Fitters pick the right press jaw out of a dark van by its colour, and this size is red. The marking goes on the flat, blackened steel front plate.

From the midpoint between the jaw's two pivots, the free face reaches:
- 20.5 mm forward, 21.5 mm back and 50 mm to each side, with 15 mm corner radii;
- only 14.5 mm forward on the centreline, where a 44 mm radius hollows the front edge.

At 30 mm to each side a pivot pin stands out of the plate. Its retaining ring reaches 12.4 mm from the pin's axis and is free to turn.

The marking meets oil, grease, dust and gloved hands. 5,000 are needed a year.

A large red area that survives oil and handling can be a self-adhesive PVC film, 0.2 mm thick. It goes on after assembly, so nothing has to be masked as it would for paint.

The outline follows the plate: 35 × 95 mm, 13 mm corners, and the same 44 mm hollow at the front. It stays about 2.5 to 4 mm inside the plate's edges, where gloves and fittings would otherwise lift it.

Two 27.5 mm holes clear the turning rings by about 1.3 mm all round. The narrowest web beside them is 3.75 mm, wide enough to peel and place without tearing. A steel-rule die cuts the outline and both holes.

The model, in FreeCAD:

```python
"""Label."""

import FreeCAD as App
import Part
from FreeCAD import Vector

PIVOT_Y = 30
PIVOTS = [(0, PIVOT_Y), (0, -PIVOT_Y)]
WAIST_R = 44
WAIST_BLEND = 8
LABEL_W, LABEL_L, LABEL_T, LABEL_R = 35, 95, 0.2, 13
LABEL_WAIST_X, LABEL_HOLE_D = 11, 27.5


def upright_edges(shape):
    return [e for e in shape.Edges if abs(e.Vertexes[0].Z - e.Vertexes[-1].Z) > 1e-6]


def waisted_bar(x_range, length, corner_r, waist_x, thickness):
    """The label before its holes are cut, hollowed at the front like the plate."""
    waist = Part.makeCylinder(WAIST_R, thickness, Vector(waist_x + WAIST_R, 0, 0))
    bar = Part.makeBox(x_range[1] - x_range[0], length, thickness, Vector(x_range[0], -length / 2, 0))
    bar = bar.makeFillet(corner_r, upright_edges(bar))
    bar = bar.cut(waist)
    waist_edges = [
        e for e in upright_edges(bar)
        if e.CenterOfMass.x > waist_x and abs(e.CenterOfMass.y) < PIVOT_Y
    ]
    return bar.makeFillet(WAIST_BLEND, waist_edges)


bar = waisted_bar((-LABEL_W / 2, LABEL_W / 2), LABEL_L, LABEL_R, LABEL_WAIST_X, LABEL_T)
holes = [Part.makeCylinder(LABEL_HOLE_D / 2, LABEL_T, Vector(x, y, 0)) for x, y in PIVOTS]
label = bar.cut(holes)

result = label
Part.show(result)
```
